The rear bearing of a servo motor fixes the shaft's axial position, and with it the gap of an optical encoder. We need the part that holds its outer ring without play. Datum: bearing axis and the rear face of the outer ring.

- Bearing 6000: outer ring 26 mm, with a 0.3 mm chamfer. A snap ring round it rests on the bracket and stops it going forward.
- Bracket: its boss ends 0.5 mm ahead of the datum face. Three M3 threads lie at 18.5 mm radius, at 30, 150 and 270 degrees. They are tightened to 0.3 N m, which the snap ring can bear.
- Pillars of 8.4 mm diameter stand at 20 mm radius, at 60, 180 and 300 degrees.
- A circlip turns with the shaft, inside 17 mm diameter.

Thrust and preload push the ring rearward with 74 + 89 = 163 N. Stay within 7.5 mm of the datum face, screw heads included. Annual quantity: 20,000.

A flat plate with three ears does the job, blanked from DC01 and zinc plated. It bears on the ring alone and stays 0.5 mm clear of the boss. Had it touched the boss first, a slightly narrow bearing would be left loose and the encoder's gap would wander.

Each screw pulls with about 0.3 / (0.2 x 0.003) = 500 N, far above its 54 N share of the thrust. That force bends the ear, so the plate is 3.04 mm thick. Where the ear leaves the disc, 3.9 mm from the screw and 10.7 mm wide, the stress is 500 x 3.9 / (10.7 x 3.04² / 6) = 118 MPa. At 2 mm it would be 273 MPa, in the range where this steel yields.

The 21.5 mm bore covers about 2 mm of the ring's face and clears the turning circlip by 2 mm. The disc is 31 mm across, which just passes between the pillars. The ears pass beside them with at least 1.3 mm to spare.

The part in FreeCAD (millimetres):

```python
"""Bearing retainer."""

import FreeCAD as App
import Part
from FreeCAD import Vector
from math import atan2, cos, degrees, radians, sin, sqrt

M3_CLEAR = 3.4
RETAINER_T, RETAINER_D, RETAINER_BORE, RETAINER_EAR, RETAINER_R, RETAINER_ANGLE = 3.04, 31, 21.5, 9, 18.5, 30
RETAINER_FILLET = 2


def polar(r, angle):
    return r * cos(radians(angle)), r * sin(radians(angle))


RETAINER_SCREWS = [polar(RETAINER_R, RETAINER_ANGLE + 120 * k) for k in range(3)]

origin, axis = Vector(0, 0, 0), Vector(0, 0, 1)

# One third of the outline, with its ear along +X: the fillets touch both the disc and the ear's sides
half = RETAINER_EAR / 2
fillet_y = half + RETAINER_FILLET
fillet_x = sqrt((RETAINER_D / 2 + RETAINER_FILLET) ** 2 - fillet_y ** 2)
fillet_angle = degrees(atan2(fillet_y, fillet_x))

disc_low = Vector(*polar(RETAINER_D / 2, -fillet_angle))
disc_high = Vector(*polar(RETAINER_D / 2, fillet_angle))
disc_mid = Vector(*polar(RETAINER_D / 2, 60))
disc_end = Vector(*polar(RETAINER_D / 2, 120 - fillet_angle))
fillet_low = Vector(fillet_x, -fillet_y, 0) + Vector(*polar(RETAINER_FILLET, 135 - fillet_angle / 2))
fillet_high = Vector(fillet_x, fillet_y, 0) + Vector(*polar(RETAINER_FILLET, 225 + fillet_angle / 2))
ear_low, ear_high = Vector(fillet_x, -half, 0), Vector(fillet_x, half, 0)
tip_low, tip_high = Vector(RETAINER_R, -half, 0), Vector(RETAINER_R, half, 0)

third = [
    Part.Arc(disc_low, fillet_low, ear_low).toShape(),
    Part.makeLine(ear_low, tip_low),
    Part.Arc(tip_low, Vector(RETAINER_R + half, 0, 0), tip_high).toShape(),
    Part.makeLine(tip_high, ear_high),
    Part.Arc(ear_high, fillet_high, disc_high).toShape(),
    Part.Arc(disc_high, disc_mid, disc_end).toShape(),
]
outline = [edge.rotated(origin, axis, RETAINER_ANGLE + 120 * k) for k in range(3) for edge in third]
blank = Part.Face(Part.Wire(outline))
retainer = blank.extrude(Vector(0, 0, RETAINER_T))

# Bore and screw holes
holes = [Part.makeCylinder(RETAINER_BORE / 2, RETAINER_T + 2, Vector(0, 0, -1))]
for x, y in RETAINER_SCREWS:
    holes.append(Part.makeCylinder(M3_CLEAR / 2, RETAINER_T + 2, Vector(x, y, -1)))
retainer = retainer.cut(holes)

result = retainer
Part.show(result)
```
